Four of these caps form the square cursor pad of a home computer, 54 × 54 mm overall; that makes 400,000 a year. Users look at the screen, so a finger must feel where the pad's centre is.

Use the slider's axis as origin, with y pointing away from the pad's centre and z from the key circuit. Each cap gets the triangle (0,−17.5), (27,9.5), (−27,9.5), with its twins along both slanting sides. The slider's top is at z 21.5 and has a socket 3 × 2 mm, 4.3 mm deep. An 8.8 mm spring surrounds the slider. Its guide, 7.6 mm across, reaches z 17.7, and the frame's top is at z 7.8. The stroke is 3.5 mm.

Fingers will press the corners. A 1.2 mm levelling wire, which must turn in the cap, runs at y 5.5, z 12.95, straight to x ±10. Its fixed hooks occupy x ±5.9 to ±8.1 up to z 10.2.

To make the centre easy to feel, each cap carries a quarter of a sunken square, 22 mm wide and 1.5 mm deep. The hollow begins 6.5 mm from the slider's axis. Its inner wall follows it down and still clears the spring, which reaches 4.4 mm.

The cap is a hollow ABS moulding with 1.2 mm walls. I hold the outline back 0.35 mm on each side, so neighbouring caps move with 0.7 mm between them. The slanting sides lean in by only 0.9 mm and the outer side by 2.1 mm, to keep as much top as possible on a triangle.

Corners lie far from the slider, so the wire has to do its work. Two slit clips at x ±9.2 hold it, outside the hooks. A 1.35 mm bore lets it turn, and a 0.9 mm mouth keeps it in. One peg with crush ribs holds the cap on its slider. The skirt ends at z 11.7, which leaves 0.4 mm above the frame at the bottom of the stroke.

CAD program (CadQuery, mm):

```python
"""Cursor cap."""

import cadquery as cq

DRAFT = 1
CAP_GAP = 0.35
CAP_TOP = 23.5
CAP_SKIRT = 11.7
CAP_WALL, CAP_ROOF = 1.2, CAP_TOP - 2
FRAME_TOP = 7.8
PEG_L, PEG_W, PEG_H, CRUSH_R, GRIP = 3, 2, 4, 0.25, 0.08  # a cap's peg holds in its slider by four crush ribs
PAD_SIZE = 54
PAD_INNER = 22
PAD_SINK = 1.5
PAD_STEM = 17.5
WIRE_D = 1.2
WIRE_BEND = 1.5
WIRE_Y = 5.5
WIRE_DROP = 4.5
SHORT_SPAN = 23
CLIP_T, CLIP_JAW, CLIP_BORE, CLIP_MOUTH, CLIP_SLIT = 1.6, 1.9, 1.35, 0.9, 6.5
WIRE_Z = FRAME_TOP + WIRE_D / 2 + 0.05 + WIRE_DROP


def cap_body(outline, inset, top, lean, shift, corner=1.2):
    """The tapered body of a cap, from its skirt up to top."""
    sections = []
    for z in (CAP_SKIRT, top):
        rise = (z - CAP_SKIRT) / (CAP_TOP - CAP_SKIRT)
        wire = (
            cq.Workplane("XY", origin=(0, shift * rise, z))
            .polyline(outline)
            .close()
            .offset2D(-CAP_GAP - inset - lean * rise, "intersection")
            .val()
        )
        sections.append(wire.fillet2D(max(corner - inset, 0.5), wire.Vertices()))
    return cq.Workplane(obj=cq.Solid.makeLoft(sections))


def pad_hollow(inset):
    """A cursor cap's quarter of the sunken square in the middle of the pad."""
    edge, floor = PAD_INNER / 2 - PAD_STEM + inset, CAP_TOP - PAD_SINK - inset
    return (
        cq.Workplane("YZ")
        .polyline([(-PAD_STEM, floor), (edge - 0.5, floor), (edge + 0.5, CAP_TOP + 1), (-PAD_STEM, CAP_TOP + 1)])
        .close()
        .extrude(PAD_SIZE, both=True)
    )


CURSOR_CELL = [(0, -PAD_STEM), (PAD_SIZE / 2, PAD_SIZE / 2 - PAD_STEM), (-PAD_SIZE / 2, PAD_SIZE / 2 - PAD_STEM)]
CURSOR_FORM = dict(lean=1.4, shift=-0.7)

# the peg and its crush ribs
peg = (
    cq.Workplane("XY", origin=(0, 0, CAP_ROOF - PEG_H))
    .box(PEG_L, PEG_W - 0.3, PEG_H, centered=(True, True, False))
    .edges("|Z")
    .fillet(0.3)
)
ribs = (
    cq.Workplane("XY", origin=(0, 0, CAP_ROOF - PEG_H))
    .rarray(PEG_L / 2, PEG_W + GRIP - 2 * CRUSH_R, 2, 2)
    .circle(CRUSH_R)
    .extrude(PEG_H)
)

# the room inside the cap, less the peg, the pad's floor and the clips
room = (
    cap_body(CURSOR_CELL, CAP_WALL, CAP_ROOF, **CURSOR_FORM)
    .faces(">Z")
    .edges()
    .fillet(0.3)
    .cut(peg.union(ribs))
    .cut(pad_hollow(CAP_WALL))
)
for side in (-1, 1):
    x = side * ((SHORT_SPAN - CLIP_T) / 2 - WIRE_BEND)
    clip = (
        cq.Workplane("YX", origin=(x, WIRE_Y - CLIP_JAW + 3, CAP_ROOF))
        .rect(6, CLIP_T)
        .extrude(CAP_ROOF - CAP_SKIRT, taper=DRAFT)
    )
    room = room.cut(clip)

# the wire's bore and the slit through both clips
jaw = [(0.75, CAP_SKIRT - WIRE_Z), (CLIP_MOUTH / 2, -0.6), (CLIP_MOUTH / 2 - 0.05, CLIP_SLIT)]
slit = (
    cq.Workplane("YZ", origin=(0, WIRE_Y, WIRE_Z))
    .polyline(jaw + [(-y, z) for y, z in jaw[::-1]])
    .close()
    .extrude(SHORT_SPAN / 2 - 1, both=True)
)
bore = (
    cq.Workplane("YZ", origin=(0, WIRE_Y, WIRE_Z))
    .circle(CLIP_BORE / 2)
    .extrude(SHORT_SPAN / 2 - 1, both=True)
)

result = (
    cap_body(CURSOR_CELL, 0, CAP_TOP, **CURSOR_FORM)
    .faces(">Z")
    .edges()
    .fillet(0.6)
    .cut(pad_hollow(0))
    .cut(room)
    .cut(slit.union(bore))
)
```
